- This part is the blade that three fingers drive in a pair of right-handed tailor's scissors; 100,000 are needed a year.
- Datum, in mm: pivot axis at the origin, tips towards +y, scissors shut. The blade lies below the shear plane z = 0 and cuts with its -x edge.
- It turns freely on a hardened bolt 4.9 across. A nylon washer 10 across presses on its back with 110 N.
- Cutting edge at least 90 long, reaching at least 0.5 past x = 0 near the tip. Tip at most 130 from the pivot.
- A moulded handle grips it behind the pivot. The fingers push 150 N towards +x at y = -75.
- The steel must pass between the lined finger loop, whose near side runs through (7, -56), (10.5, -73) and (14, -88), and the other handle, at x = 20.7 for y = -71 and x = 24 for y = -86.
- The handle's stop meets the other one at (20.7, -71) and must not shift.
- It works near steam irons and must not rust.

Fingers and pivot are nearly in line, so a straight shank will do. The passage between the loop and the other handle sets its width: 6.6 mm at y = -52. The squeeze bends it there with 150 × 23 / 16.7 mm³ = 207 MPa, low for hardened steel.

The blade is 420 stainless, blanked from strip, bowed towards its partner, hardened and ground to 2.3 mm; it is drawn sprung flat. The pivot hole is round, reamed to 5 mm, which leaves 0.1 mm of play on the bolt.

The edge is slightly convex, with a wide 13-degree bevel and a cutting bevel 35 degrees from square. Both are on the face away from the other blade, so the inner face stays flat.

The tang reaches y = -91. It backs the stop, with its edge 1.8 mm behind the stop's face, and then the rear fingers. A spur to the other side carries a 3 mm hole, which the handle's plastic fills.

The model, in CadQuery:

```python
"""Finger blade."""

import math
import cadquery as cq

BLADE_T = 2.3  # ground from 2.5 strip
EDGE = [(8.1, -12, 30), (5.8, 60, 2000), (0.9, 121.5, 1.1)]  # heel, belly and tip of the blank
BACK = [(-3.7, 106, 80), (-7.5, 58, 900)]
EDGE_STOCK = 0.5  # ground off the blanked edge, well past its torn zone
EDGE_ANGLE, EDGE_START = 55, 13  # cutting bevel, 35 degrees from square
BEVEL_ANGLE, BEVEL_START, BEVEL_LAND = 13, 20, 1  # wide bevel, and the thickness that it leaves at the edge
RUN_OUT_R = 5  # where the wheel leaves the edge
FINGER_SHANK = [(7.6, -9, 80)]
FINGER_TANG = [(19, -73, 2), (16.6, -78.5, 6), (17.3, -85, 20), (19.4, -90.5, 1.4), (16.4, -91.8, 1.4), (13.2, -83.5, 20),
               (8.8, -52, 30), (4, -41, 12), (-9.5, -35.5, 1.5), (-4, -24.5, 3)]  # backs the stop and the rear fingers
FINGER_KEY = (-1.5, -32)
KEY_D = 3
HOLE_D = 5  # both blades' sized holes


def blade_outline():
    """The blank's corners. Both blades have the same cutting edge, the one turned over."""
    return [(-x, y, r) for x, y, r in EDGE + BACK] + FINGER_SHANK + FINGER_TANG


def rounded_outline(corners):
    """A closed profile through the corners (x, y, radius), each rounded to its radius."""
    points = [cq.Vector(x, y) for x, y, _ in corners]
    profile = cq.Workplane("XY")
    for i, (_, _, r) in enumerate(corners):
        corner = points[i]
        back = (points[i - 1] - corner).normalized()
        ahead = (points[(i + 1) % len(points)] - corner).normalized()
        half = back.getAngle(ahead) / 2
        start = corner + back * (r / math.tan(half))
        middle = corner + (back + ahead).normalized() * (r / math.sin(half) - r)
        end = corner + ahead * (r / math.tan(half))
        profile = profile.lineTo(start.x, start.y) if i else profile.moveTo(start.x, start.y)
        profile = profile.threePointArc((middle.x, middle.y), (end.x, end.y))
    return profile.close()


def wheel_path(start):
    """The grinding wheel's way along the edge, drawn at +x as on the other blade: in on a curve at start, out past the tip."""
    heel, belly, tip = (cq.Vector(x - EDGE_STOCK, y) for x, y, _ in EDGE)
    along = (belly - heel).normalized()
    begin = heel + along * (start - heel.y)
    across = cq.Vector(along.y, -along.x)
    centre = begin + across * RUN_OUT_R
    return cq.Wire.assembleEdges([
        cq.Edge.makeThreePointArc(
            centre - along * RUN_OUT_R,
            centre - (across + along).normalized() * RUN_OUT_R,
            begin,
        ),
        cq.Edge.makeBezier([begin, belly, tip]),
    ])


def bevel(start, angle, land):
    """What the wheel takes off, drawn as on the other blade; it is turned over below to suit this one."""
    path, slope = wheel_path(start), math.tan(math.radians(angle))
    top, outside = BLADE_T + 0.2, -2 * EDGE_STOCK
    way = path.tangentAt(0)
    plane = cq.Plane(origin=path.startPoint(), xDir=cq.Vector(-way.y, way.x), normal=way)
    return (
        cq.Workplane(plane)
        .polyline([(outside, land + outside * slope), ((top - land) / slope, top), (outside, top)])
        .close()
        .sweep(path, transition="transformed")
    )


bevels = [bevel(EDGE_START, EDGE_ANGLE, 0), bevel(BEVEL_START, BEVEL_ANGLE, BEVEL_LAND)]
steel = (
    rounded_outline(blade_outline())
    .moveTo(*FINGER_KEY)
    .circle(KEY_D / 2)
    .moveTo(0, 0)
    .circle(HOLE_D / 2)
    .extrude(-BLADE_T)
)
for cut in bevels:
    steel = steel.cut(cut.rotate((0, 0, 0), (0, 1, 0), 180))

result = steel
```
